Close the back of a domestic overlocker, 5.5 kg, and give one hand a place to carry it.

Millimetres: x right, y back, z up from the table. It meets the front cover at y = 76, the head cover at x = 34, the belt cover at x = 254 and the base's rim at z = 48, whose rear wall is inside at y = 222.5. Frame threads, M3, (x, z): (95, 220) and (225, 220) at y = 120; (225, 150) at y = 134.3. Tapping screws: head cover, 2.9 mm, (25, 222), where its wall is inside at y = 125.6; thread stand, 3.5 mm, (157, 182) and (189, 182), seated at y = 137.

The rear wall, y = 225, takes a snap-in inlet, 47.5 × 27.5 at (145, 79.5), and a cord grip, 10 with flats 9 apart, at (181, 84). Both need a 2 mm panel. A driver must reach a screw whose head, at x = 74, y = 114, z = 242, leans back 18°; it passes through the cover at z = 246 to 264. Above z = 227, from x = 110 to 215, space behind y = 90 is free. The head's underside stays open for the presser bar, x = 50.5 to 84 as far as y = 97, and for the lifter, x = 52 to 60.8, on through the back up to z = 188. The left wall, x = 110, stays open to the bed below z = 109.5, as far as y = 170.

The 100 W motor needs air. Mains inside. 60,000 a year.

Mains parts sit behind this cover, so it is flame-retardant ABS, injection moulded with a 2.5 mm wall. The mould opens front to back. Bosses, recess and openings all lie along that pull, so no slides are needed.

The carrying recess is 84 mm wide and 22 mm high, for four fingers, and about 28 mm deep. It uses the free space above the frame.

The back slopes at the upper frame screw at x = 225 and is rounded at the one at x = 95. Bosses 10 mm across reach in to the frame, and pockets give the heads a square seat. A tab behind the edge takes the head cover's screw, and two inner bosses take the stand's.

Round the inlet and cord grip the wall is thinned to 2 mm for their snaps. Pulling out the plug would drag the lower edge backward, so two lips, 20 mm wide, stand 0.2 mm inside the base's rear wall and take that pull.

Seven slots, 2.5 × 32 mm, let the motor's heat out. A 7 mm wide slot admits the driver.

CAD program (FreeCAD, mm):

```python
"""Rear cover."""

import math
import FreeCAD as App
import Part
from FreeCAD import Vector

WALL = 2.5
DRAFT = 1
RIM_Z = 48
BED_Z = 112
TOP_Z = 271.3
NECK_X = 34
COLUMN_X = 110
RIGHT_X = 254
SPLIT_Y, BACK_Y, TAIL_Y = 76, 137, 225  # parting of the covers; back of column and of motor housing
FRONT = [(SPLIT_Y, TOP_Z), (63, 269.6, 40), (51.5, 265.7), (35, 230)]
CROWN = [(129.8, 222, 70), (120, 262, 14), (102, 270.6, 30)]
HEAD = [*FRONT, (33.5, 200, 100), (45, 168.5, 3), (62, 163.7, 40), (SPLIT_Y, 161.9), (96, 162.3, 60), (113, 166, 10), (123.5, 188, 20), *CROWN]
HOUSING = [(TAIL_Y, 101, 6), (180, 111), (BACK_Y, BED_Z), (BACK_Y, 192), *CROWN]
GRIP_X, GRIP_Z, GRIP_Y = (122, 206), (230, 252), 97  # the recess that it is carried by
NEEDLE_X = 74
REAR_SCREWS = [(95, 220, 120, 127.5), (225, 220, 120, 127.5), (225, 150, 134.3, BACK_Y)]  # x, z, y of the frame, y under the head
STAND_SCREWS = [(157, 182), (189, 182)]
HEAD_SCREW = (25, 222)
TAB_Y = 125.3
INLET = (145, 79.5)
GROMMET = (181, 84)
PANEL = 2
REAR_LIPS = [(122, 142), (160, 180)]


def slope(depth, draft=DRAFT):
    return abs(depth) * math.tan(math.radians(draft))


def rect(u0, u1, v0, v1, r=0):
    return [(u0, v0, r), (u1, v0, r), (u1, v1, r), (u0, v1, r)]


def across(axis, at, p):
    if axis == "x":
        return Vector(at, p.x, p.y)
    if axis == "y":
        return Vector(p.x, at, p.y)
    return Vector(p.x, p.y, at)


def outline(axis, at, corners, inset=0):
    """The wire through anticlockwise corners, moved in by inset."""
    points, runs = [Vector(c[0], c[1], 0) for c in corners], []
    for k, corner in enumerate(points):
        a = (corner - points[k - 1]).normalize()
        b = (points[(k + 1) % len(points)] - corner).normalize()
        turn = math.atan2(a.cross(b).z, a.dot(b))
        middle = (a + b).normalize()
        inward = Vector(-middle.y, middle.x, 0)
        p = corner + inward * (inset / math.cos(turn / 2))
        if sum(corners[k][2:]):
            r = math.copysign(max(corners[k][2] - math.copysign(1, turn) * inset, 0.4), turn)
            run = [p - a * (r * math.tan(turn / 2)), p + inward * (r / math.cos(turn / 2) - r), p + b * (r * math.tan(turn / 2))]
        else:
            run = [p]
        runs.append([across(axis, at, q) for q in run])
    edges, last = [], runs[-1][-1]
    for run in runs:
        edges.append(Part.LineSegment(last, run[0]).toShape())
        if run[1:]:
            edges.append(Part.Arc(*run).toShape())
        last = run[-1]
    return Part.Wire(edges)


def prism(axis, corners, start, end, draft=0, inset=0):
    """An outline drawn along an axis from start to end; it narrows by the draft."""
    root = outline(axis, start, corners, inset)
    if not draft:
        return Part.Face(root).extrude(across(axis, end - start, Vector(0, 0, 0)))
    tip = outline(axis, end, corners, inset + slope(end - start, draft))
    return Part.makeLoft([root, tip], True, True)


def pin(centre, d, start, end, draft=0):
    """A round boss or hole along y from start to end; it narrows by the draft."""
    base, direction = Vector(centre[0], start, centre[1]), Vector(0, end - start, 0)
    if draft:
        return Part.makeCone(d / 2, d / 2 - slope(end - start, draft), abs(end - start), base, direction)
    return Part.makeCylinder(d / 2, abs(end - start), base, direction)


def rib(corners, x0, x1, root, tip, draft=DRAFT, inset=0):
    """A y-z outline between x0 and x1 whose flanks close in from y = root to y = tip."""
    plan = [(x0, root), (x0 + slope(tip - root, draft), tip), (x1 - slope(tip - root, draft), tip), (x1, root)]
    return prism("x", corners, x0 - 20, x1 + 20, inset=inset).common(prism("z", plan, -50, 400))


def grip_room(w=0):
    return prism("y", rect(*GRIP_X, *GRIP_Z, 6), BACK_Y, GRIP_Y - w, DRAFT, -w)


def rear_skin(w=0):
    out = 60 * bool(w)
    return (
        prism("x", HEAD, NECK_X - out, COLUMN_X + 6, inset=w)
        .fuse(rib([(SPLIT_Y, TOP_Z), (50, 270), (50, 0), (TAIL_Y, 0), *HOUSING], COLUMN_X - 0.1 + w, 330, SPLIT_Y - 10, 230, 0.5, w))
        .removeSplitter()
        .common(prism("y", rect(NECK_X - out, RIGHT_X + out, RIM_Z - out, 300), SPLIT_Y, 240, 0 if w else 0.5))
        .cut(grip_room(w))
    )


def rear_openings():
    """For the presser bar, the lifter and the bed; and the thinner panel that the inlet and the cord grip snap behind."""
    return [
        prism("y", rect(50.5, 84, 155, 171), SPLIT_Y - 1, 97, DRAFT),
        prism("y", rect(52, 60.8, 155, 188), SPLIT_Y - 1, 130, 0.5),
        prism("y", rect(100, 116, 30, 109.5), SPLIT_Y - 1, 170, 0.5),
        prism("y", rect(119, 189, 63.5, 95, 2), TAIL_Y - WALL - 0.5, TAIL_Y - PANEL),
    ]


def rear_pockets():
    """For the heads of two screws, behind the tab of the head cover, and for a driver on the pressure screw."""
    x, z = HEAD_SCREW
    return [
        *[pin((u, v), 6.6, 133, head) for u, v, _, head in REAR_SCREWS[:2]],
        prism("y", rect(x - 10, NECK_X + 0.4, z - 7, z + 7), TAB_Y - 0.7, 133).cut(pin(HEAD_SCREW, 5.8, 120, TAB_Y)),
        prism("y", rect(NEEDLE_X - 3.5, NEEDLE_X + 3.5, 246, 264, 3), 127, 108, DRAFT),
    ]


(x, z), within = HEAD_SCREW, rear_skin(1)
cover = rear_skin().cut(rear_skin(WALL))
for opening in rear_openings():
    cover = cover.cut(opening)

for u, v, y, _ in REAR_SCREWS:  # the bosses give the heads a square seat
    cover = cover.fuse(pin((u, v), 10, BACK_Y, y, DRAFT).common(within))
for p in STAND_SCREWS:
    cover = cover.fuse(pin(p, 7, BACK_Y - 1, BACK_Y - 11, DRAFT))

# tab for the head cover
cover = cover.fuse(prism("y", rect(x - 4, NECK_X + 4, z - 7, z + 7, 1), TAB_Y + 1.5, TAB_Y - 2.9, DRAFT))
cover = cover.fuse(pin(HEAD_SCREW, 5.8, TAB_Y - 1, TAB_Y - 7, DRAFT))

for pocket in rear_pockets():
    cover = cover.cut(pocket)
for p in REAR_SCREWS:
    cover = cover.cut(pin(p[:2], 3.4, 110, 140))
for p in STAND_SCREWS:
    cover = cover.cut(pin(p, 2.7, 120, 140))
cover = cover.cut(pin(HEAD_SCREW, 2.3, 110, 130))

cover = cover.cut(prism("y", rect(INLET[0] - 23.75, INLET[0] + 23.75, INLET[1] - 13.75, INLET[1] + 13.75), 220, 230))
cover = cover.cut(pin(GROMMET, 10, 220, 230).common(prism("y", rect(0, 300, GROMMET[1] - 4.5, GROMMET[1] + 4.5), 220, 230)))
for u in range(193, 240, 7):  # vents
    cover = cover.cut(prism("y", rect(u, u + 2.5, 58, 90, 1), 220, 230))

lip = TAIL_Y - WALL - 0.2  # behind the base's rim, it takes the pull on the plug
for span in REAR_LIPS:
    cover = cover.fuse(
        prism("x", [(lip - 2, RIM_Z - 4), (lip - 0.4, RIM_Z - 4), (lip, RIM_Z), (lip + 1, RIM_Z), (lip + 1, RIM_Z + 4), (lip - 2, RIM_Z + 3.9)], *span)
    )

result = cover.removeSplitter()
Part.show(result)
```
